A sheet brake's loose bending handle travels stowed across its end. This peg holds the handle's front end.

- The handle ends in a square tube with a 12 × 12 mm bore.
- The peg stands on the flat back of the jaw, a 6 mm web with a 6.6 mm hole. An M6 × 20 screw comes through from the front.
- The jaw's lower flange runs 12 mm below the peg's axis.
- A spring button locks the tube in the handle's body, so that the handle fills the space between the jaw and the rear rail.
- The handle's rear end sits on a second peg, 35 mm long, on the rear rail.
- To free the handle, the user presses the button and draws the tube straight back into the body; it can move 69 mm. The whole handle then comes forward off the rear peg.
- The handle weighs about 0.3 kg and must not shake off in a van.
- Two per brake: 3,000 a year.

A round peg fits a square bore at any angle, so it can be screwed up tight without lining up. It is turned from free-cutting steel bar and zinc plated.

The diameter is 11.8 mm, which leaves 0.2 mm of play: little rattle, and still an easy fit with grit about. At 26 mm long it guides the tube over twice its own width. It holds the tube sideways only; the spring button keeps the tube from sliding off. Release takes 26 mm for this peg and 35 mm for the rear one, 61 of the 69 mm available, so only 8 mm is left and the peg should not grow longer.

The M6 thread is 18 mm deep. The screw reaches 14 mm into it past the web, so it clamps before it bottoms. Both ends have 1 mm chamfers, and the outer one leads the tube on.

The model, in FreeCAD:

```python
"""Jaw stub."""

import FreeCAD as App
import Part
from FreeCAD import Vector

PITCH = {4: 0.7, 5: 0.8, 6: 1, 8: 1.25}  # ISO coarse threads
JAW_STUB = (11.8, 26)
STUB_THREAD = (6, 18)

d, long = JAW_STUB
thread_d, thread_depth = STUB_THREAD
pitch = PITCH[thread_d]

# turned piece with both ends chamfered
piece = Part.makeCylinder(d / 2, long)
ends = [e for e in piece.Edges if isinstance(e.Curve, Part.Circle)]
piece = piece.makeChamfer(1, ends)

thread = Part.makeCylinder(thread_d / 2, thread_depth)

# The plain end of a blind thread.
tap_drill = Part.makeCylinder((thread_d - pitch) / 2, thread_depth + 2.5 * pitch)

result = piece.cut(thread).cut(tap_drill)
Part.show(result)
```
